On our guillotine shear the upper blade has a second, spare edge along its top. When the beam is down, the sheet left on the table could ride over that edge, and a finger could meet it. We need a strip above the blade that carries its face on upward.

Take the blade's cutting edge at mid length as datum. The spare edge is 60 mm up. The strip lies on the front of the beam plate, which is 7 mm behind the blade's face and reaches 140 up. Sliders close both ends, 1,020 mm from the middle. At the bottom of the stroke the datum is 55 mm below the table, and the beam slopes down to the left by 3 degrees. The sheet is up to 2,000 mm wide.

The fixed blade passes 0.08 mm in front of the moving one and must never touch the strip. The blade has to come out for turning. Load: only the rubbing sheet. 300 a year.

What matters here is the face, which must almost continue the blade's without standing proud of it. The strip is laser-cut from 8 mm S235 and welded to the beam plate along its top and ends. Face and lower edge are then milled in the same set-up as the blade's seat, down to 6.97 mm. That puts the face 0.03 mm behind the blade's, and 0.11 mm from the fixed blade. Where it passes the fixed blade it stays unpainted, since paint would fill that space.

The lower edge lies 0.2 mm above the spare edge: too narrow for sheet to enter, yet the blade comes out freely.

The strip is 2,010 mm long. On the right its top is 75 mm above the cutting edge. From 240 mm left of the middle it climbs to 115 mm at the left end, because the beam sinks deepest there. At the bottom of the stroke the top is then still 7 mm above the table; at an even 75 mm the left end would sink 33 mm below it.

CAD program (build123d, mm):

```python
"""Blade filler. From mid length, x runs along the sloping cutting edge and z up from it; y = 0 is the front of the beam plate, 7 behind the blade's face."""

from build123d import *

CORNER_R = 4
BLADE_H = 60
BLADE_T = 10
REBATE = 3
FILLER_X, FILLER_KNEE, FILLER_TOP, FILLER_LEFT_TOP = 1005, -240, 75, 115  # its top never sinks to the table
FILLER_SEAM, FILLER_SET = 0.2, 0.03  # over the blade's spare edge, and behind its face
FILLER_Z, FILLER_T = BLADE_H + FILLER_SEAM, BLADE_T - REBATE - FILLER_SET
thickness = FILLER_T
foot = FILLER_Z

with BuildPart() as strip:
    with BuildSketch(Plane.XZ) as outline:
        Polygon((-FILLER_X, foot), (FILLER_X, foot), (FILLER_X, FILLER_TOP), (FILLER_KNEE, FILLER_TOP), (-FILLER_X, FILLER_LEFT_TOP), align=None)
        fillet(outline.vertices().sort_by(Axis.Y)[2:].sort_by(Axis.X)[::2], CORNER_R)
    extrude(amount=thickness)

result = strip.part
```
